Fifty times a year a steel mains enclosure needs a cover for its wiring hatch, removable only with a tool, earthed, and with the circuit breaker still within reach of a finger. Taking the breaker's middle as datum, the hatch is 142 mm wide and 96 mm high with its centre 18 mm to the right; M5 threads sit 50 mm either side of that centre and 56 mm above and below it; the breaker's front, 36 wide and 45 high, stands 5 mm out of the enclosure's flat face; and the flange of a mains inlet begins 60.5 mm to the left. The face itself is 210 x 136 mm, centred on the breaker, and the station is used indoors.

A flat plate does this job, so it is laser-cut from 1.5 mm DC01 and powder coated, with no bend. At 154 x 126 mm it laps the hatch by 6 mm at the sides and by 15 mm above and below, where the four screws go. Its left edge ends 1.5 mm short of the inlet's flange.

The opening for the breaker is 37 x 46 mm. The 0.5 mm left all round keeps fingers and dropped screws out, and the breaker's front still stands 3.5 mm proud of the lid. Powder coat insulates, so the screws' 5.5 mm holes are meant for toothed washers, which bite through it and earth the lid.

The model, in CadQuery:

```python
"""Box lid. The breaker's front stands through it. Toothed washers under its screws earth it.

The origin is on the breaker's middle line, 70 mm behind the enclosure's face. Seen from the front, x points into the enclosure, y to the left and z up.
"""

import cadquery as cq

CLEAR = {3: 3.4, 4: 4.5, 5: 5.5, 6: 6.6, 10: 11}
THIN = 1.5
BOX_D = 70
BOX_SEAM = 0.5
HATCH_Y = -18
BOX_LID = (154, 126)
BOX_LID_SCREWS = [(HATCH_Y + y, z) for y in (-50, 50) for z in (-56, 56)]
BOX_RAIL_Y = -22
BREAKER = (22, 36, 90, 75, 40, 2)
DEVICE_NOSE = 45

outside = cq.Workplane("YZ", origin=(-BOX_D - THIN, 0, 0))


def rounded(w, h, r, at=(0, 0)):
    """A plate as thick as the lid, with rounded corners."""
    return outside.center(*at).rect(w, h).extrude(THIN).edges("|X").fillet(r)


opening = rounded(BREAKER[1] + 2 * BOX_SEAM, DEVICE_NOSE + 2 * BOX_SEAM, BOX_SEAM, (BOX_RAIL_Y + BREAKER[0], 0))
screw_holes = outside.pushPoints(BOX_LID_SCREWS).circle(CLEAR[5] / 2).extrude(THIN)

result = rounded(*BOX_LID, 4, (HATCH_Y, 0)).cut(opening).cut(screw_holes)
```
